One piece covers the battery box of a 100 g water-running robot and carries its drives and electronics. Datum: x aft from the box's front, y from the centre plane, z up from the box's top edge (mm).
- Box: 66 × 48.4 outside, 0.3 film.
- Two 25 mm drive housings lie across at x 12, axis z 13.2. Their 1.4 mm screws enter from below at x 2.2 and 21.8, y ±21.5. Sensor leads drop at x 6 and 18, y ±21.5.
- Power board below: top at z -3.6, two 1.4 mm screws at x 14.3, y ±10.5.
- Two controller boards, 24.7 × 22.1 × 0.6, centred at x 51.75, y ±12.25, tops at z 1.3. Plugs enter from ahead.
- Servo blocks above them: undersides at z 7.5.
- The battery, 12.5 × 37, lifts out between x 24.5 and 38.5. Leads 0.5 to 0.7 thick rise there from the power board, and the motors' leads cross to the controllers' plugs.
- Radio: lengthwise screws at y ±16, z 3.7, bearing on a face at x -4.3.
- A 12.5 mm flat cable drops at x 2.
- Box, controller boards and servo blocks are bonded to the piece, the box with a silicone that peels.
- Ten a year.

So many neighbours at different heights would otherwise need a plate, two cases and several brackets. Printed in PA12 they become one piece, without tooling, and most walls can be 0.7 mm.

The deck is 0.7 thick, which brings its top exactly under the drive housings. Lips 2 mm deep, at the sides and aft, locate it inside the box with 0.1 of clearance. None stops it from sliding forward, so it is held aft against its lip while it is bonded. Aft, two bays rise to z 7.5 and carry the servo blocks. Each controller board goes in from below against four corner pads and closes its bay; a 17.4 × 2.8 opening ahead admits the plugs. Each bay's roof has a 21 × 9 window.

The hatch is 12.9 × 38.4, so the battery passes with 0.2 to spare at each long face. That leaves no room for the leads through and across the hatch, which are unplugged first. Further openings take the flat cable and the sensor leads. Two 3.4 mm posts hang down 3.6 to the power board, and two lugs 1.5 thick reach forward for the radio's screws.

The part in FreeCAD (millimetres):

```python
"""Carrier. The battery box's cover, in one with the two controllers' cases; their boards close them from below.

Here the box's front is at x 26 and its top edge at z 20.8; an "out" is a distance from the centre plane."""

import FreeCAD as App
import Part
from FreeCAD import Vector

LEFT, RIGHT = -1, 1
SIDES = (LEFT, RIGHT)
FILM, SKIN, BOARD_T = 0.3, 0.7, 0.6  # polycarbonate film, printed nylon and circuit boards
FLOAT = 0.1
TAP_PILOT = 1.1
TAP_CLEAR = 1.7
TAP_BOSS = 3.4
AXIS_Z = 34
CRANK_AT = (38, AXIS_Z)
BOX_X0, BOX_X1, BOX_OUT, BOX_R = 26, 92, 24.2, 0.8
POD_D = 25
DECK_Z = AXIS_Z - POD_D / 2
BOX_TOP = DECK_Z - SKIN
BOX_MID, BOX_L = (BOX_X0 + BOX_X1) / 2, BOX_X1 - BOX_X0
POWER_Z = 16.6
POWER_HOLES = [(40.3, side * 10.5) for side in SIDES]
LIP_H, LIP_X, HATCH_X, HATCH_OUT = 2, (31, 63), (51.3, 64.2), 19.2  # the pack slides aft, and lifts out through the hatch
WINDOW_X = (27.2, 49.5)
WINDOW_OUT = 7.8
VENT_X = 6.1
VENT_W = 3
POD_FOOT_X = 9.8
POD_FOOT_OUT = 21.5
POD_SCREWS = [(CRANK_AT[0] + way * POD_FOOT_X, side * POD_FOOT_OUT) for side in SIDES for way in (-1, 1)]
CASE_X0 = 64.5
CASE_X1 = 91
CASE_W = 23.9
CASE_MID, CASE_L, CASE_OUT = (CASE_X0 + CASE_X1) / 2, CASE_X1 - CASE_X0, BOX_OUT - CASE_W / 2
CRADLE_H = 11.4
CRADLE_Z = AXIS_Z - CRADLE_H / 2
PLUG_W, PLUG_H, BAY_PAD, BAY_WINDOW = 17.4, 2.8, 2, (21, 9, 16.5)  # the window's length, width and out, under the servo
RADIO_Z0 = 18
RADIO_Z1 = 47
RADIO_MID = (RADIO_Z0 + RADIO_Z1) / 2
RADIO_BOARD_X = 21.7
LUG_T = 1.5
TONGUE_H = 1.8
RADIO_FEET = [(side * 16, -8) for side in SIDES]  # the lower screws also hold the radio to the carrier


def block(length, width, height, x, y, z):
    """A box centred on x and y, standing on z."""
    return Part.makeBox(length, width, height, Vector(x - length / 2, y - width / 2, z))


def rounded_plate(length, width, radius, x, y):
    """A plate as thick as the skin, on the box's top edge, with rounded corners."""
    plate = block(length, width, SKIN, x, y, BOX_TOP)
    return plate.makeFillet(radius, [e for e in plate.Edges if e.BoundBox.ZLength > SKIN / 2])


bays, lip_out = [(CASE_MID, side * CASE_OUT) for side in SIDES], BOX_OUT - FILM - FLOAT - SKIN / 2
bay_h, board_top, (window_l, window_w, window_out) = CRADLE_Z - BOX_TOP, POWER_Z + BOARD_T, BAY_WINDOW

carrier = rounded_plate(BOX_L, 2 * BOX_OUT, BOX_R, BOX_MID, 0)

# the hatch, a window for the flat cable, slots for the sensors' leads, and holes for the pods' screws
openings = []
for (front, back), out in ((HATCH_X, HATCH_OUT), (WINDOW_X, WINDOW_OUT)):
    openings.append(rounded_plate(back - front, 2 * out, 0.5, (front + back) / 2, 0))
for side in SIDES:
    vent_y = side * (POD_FOOT_OUT + 1.2 - WINDOW_OUT / 2)
    openings.append(rounded_plate(2 * VENT_X + VENT_W, WINDOW_OUT, 0.5, CRANK_AT[0], vent_y))
for x, y in POD_SCREWS:
    openings.append(Part.makeCylinder(TAP_CLEAR / 2, SKIN, Vector(x, y, BOX_TOP)))
carrier = carrier.cut(openings)

carrier = carrier.fuse([block(CASE_L, CASE_W, bay_h, x, y, BOX_TOP) for x, y in bays])
carrier = carrier.cut([block(CASE_L - 2 * SKIN, CASE_W - 2 * SKIN, bay_h - SKIN, x, y, BOX_TOP) for x, y in bays])

# pads for the boards, ways for their plugs, and windows under the servos
pads, ways = [], []
for x, y in bays:
    for dx in (-1, 1):
        for dy in (-1, 1):
            pads.append(block(BAY_PAD, BAY_PAD, BAY_PAD,
                              x + dx * (CASE_L - BAY_PAD) / 2, y + dy * (CASE_W - BAY_PAD) / 2, DECK_Z + BOARD_T))
    ways.append(block(2 * SKIN, PLUG_W, PLUG_H, x - CASE_L / 2, y, DECK_Z + BOARD_T))
windows = [block(window_l, window_w, SKIN, CASE_MID, side * window_out, CRADLE_Z - SKIN) for side in SIDES]
carrier = carrier.fuse(pads).cut(ways + windows)

# lips locate it in the box, and posts carry the power board
added = [block(LIP_X[1] - LIP_X[0], SKIN, LIP_H, sum(LIP_X) / 2, side * lip_out, BOX_TOP - LIP_H) for side in SIDES]
added.append(block(SKIN, BOX_OUT, LIP_H, BOX_X1 - FILM - FLOAT - SKIN / 2, 0, BOX_TOP - LIP_H))
holes = []
for x, y in POWER_HOLES:
    added.append(Part.makeCylinder(TAP_BOSS / 2, BOX_TOP - board_top, Vector(x, y, board_top)))
    holes.append(Part.makeCylinder(TAP_PILOT / 2, DECK_Z - board_top + 2, Vector(x, y, board_top - 1)))

# two lugs hold the radio
for y, up in RADIO_FEET:
    corner = Vector(RADIO_BOARD_X, y - TAP_BOSS / 2, BOX_TOP)
    added.append(Part.makeBox(BOX_X0 + BOX_R - RADIO_BOARD_X, TAP_BOSS, TONGUE_H, corner))
    added.append(Part.makeBox(LUG_T, TAP_BOSS, RADIO_MID + up + TAP_BOSS / 2 - BOX_TOP, corner))
    holes.append(Part.makeCylinder(TAP_CLEAR / 2, LUG_T, Vector(RADIO_BOARD_X, y, RADIO_MID + up), Vector(1, 0, 0)))

result = carrier.fuse(added).cut(holes).removeSplitter()
Part.show(result)
```
